Under the cuff of a prosthetic arm hangs a small amplifier board for muscle signals. It needs a removable cover against knocks and sweat. Measure from the centre of the cuff's flat mounting face: x toward the wrist, y across, depth downward; mm.

- Mounting face: 32.8 along x by 44 across, corners of radius 4.
- M2.5 inserts, 4 long, in that face at x −1.4, y ±17.4, for screws 8 long.
- Board: 24 x 27 (27 across), middle at x −1.4. Its parts reach a depth of 5.3.
- The arm is worn close to the body under sleeves, so nothing may catch.
- Humid air condenses inside and must be able to leave.
- 40 covers a year.

A shallow tray does the job: 8 mm deep with 2 mm walls, which leaves 0.7 mm under the board's tallest parts. Its outline follows the mounting face, and the lower edge is chamfered by 1 mm so that sleeves slide over it.

It is printed in PETG on its outer face and painted; only the screw seats need supports.

The screws stand beside the board, in solid blocks that join the side walls and keep 0.2 mm clear of the board's edge. Each bears on 4 mm of plastic, so 4 mm of the 8 mm screw reaches the insert. The heads lie in 5.4 mm recesses, 4 mm deep, below the surface.

A 2 mm weep hole in the floor, toward the wrist, lets condensed water out. There is no gasket.

The part in CadQuery (millimetres):

```python
"""Sensor cover. Its weep hole lets out what condenses inside.

The origin is the wrist's centre, x toward the wrist and z up; the centre of the cuff's mounting face lies at x -167.6, y 0, z -37.5.
"""

import cadquery as cq

SEAM = 0.2  # gap round covers
LID_CLEAR = 2.9
LID_SINK = 5.4
LID_GRIP = 4
HOUSING_END = -151
POD_X, POD_W, POD_Z, POD_R, POD_WALL = (-184, HOUSING_END - SEAM), 44, (-45.5, -37.5), 4, 2
SENSOR_X = -169
SENSOR_W = 27
POD_SCREWS, POD_DRAIN = [(SENSOR_X, -17.4), (SENSOR_X, 17.4)], (-156, 0)
DRAIN_D = 2

length = POD_X[1] - POD_X[0]
height = POD_Z[1] - POD_Z[0]

bosses = (
    cq.Workplane("XY", origin=(0, 0, POD_Z[0] + POD_WALL))
    .pushPoints(POD_SCREWS)
    .rect(LID_SINK + 3, 2 * (POD_SCREWS[1][1] - SENSOR_W / 2 - 0.2))
    .extrude(height)
)

pocket = (
    cq.Workplane("XY", origin=(sum(POD_X) / 2, 0, POD_Z[0] + POD_WALL))
    .rect(length - 2 * POD_WALL, POD_W - 2 * POD_WALL)
    .extrude(height)
    .edges("|Z")
    .fillet(POD_R - POD_WALL)
    .cut(bosses)
)

cover = (
    cq.Workplane("XY", origin=(sum(POD_X) / 2, 0, POD_Z[0]))
    .rect(length, POD_W)
    .extrude(height)
    .edges("|Z")
    .fillet(POD_R)
    .faces("<Z")
    .chamfer(1)
    .cut(pocket)
)

# screw and weep holes, from the outside
result = (
    cover.faces("<Z")
    .workplane(origin=(0, 0, 0))
    .pushPoints(POD_SCREWS)
    .cboreHole(LID_CLEAR, LID_SINK, height - LID_GRIP)
    .pushPoints([POD_DRAIN])
    .hole(DRAIN_D)
)
```
